Six M8 studs on a motor's terminal board stand in two rows of three, 32 mm apart both ways. For delta connection, each stud in one row must be bridged to the one opposite. Design that bridge; a motor takes three, so 1,200 a year.

It carries one phase current: 47 A continuously and 190 A for a few seconds. The supply is 360 V, so neighbouring bridges need at least 10 mm of air between them.

Each stud offers 21 mm of thread above its seat. A 2 mm cable lug lies under the bridge. Above it come up to 2.5 mm of second lug, a 2 mm spring washer 18 mm across, and a 6.8 mm nut. The box is closed but warm, and electricians may take the bridges off to reconnect the motor.

The narrowest section, beside the stud hole, decides the size. With an 18 mm wide strip, a 9 mm hole and 2.5 mm thickness, 22.5 mm² remains. That gives 2.1 A/mm² continuously and 8.4 A/mm² for the short peaks, which is modest even in a warm box.

I use brass C260: it conducts well enough at that density and stays flat under repeated tightening. It is laser-cut, with no die to buy for 1,200 pieces.

The ends are round about each hole, so the strip is as wide as the spring washer and supports it fully. Overall it is 50 x 18 mm. Neighbours are 14 mm apart. The full stack on a stud comes to 15.8 mm, which leaves 5 mm of thread above the nut.

The part in CadQuery (millimetres):

```python
"""Delta link."""

import cadquery as cq

clearances = {3: 3.4, 4: 4.5, 5: 5.5, 6: 6.6, 8: 9}
stud_pitch = 32
link_w = 18
link_t = 2.5

result = (
    cq.Workplane("XY")
    .slot2D(stud_pitch + link_w, link_w, 90)
    .pushPoints([(0, stud_pitch / 2), (0, -stud_pitch / 2)])
    .circle(clearances[8] / 2)
    .extrude(link_t)
)
```
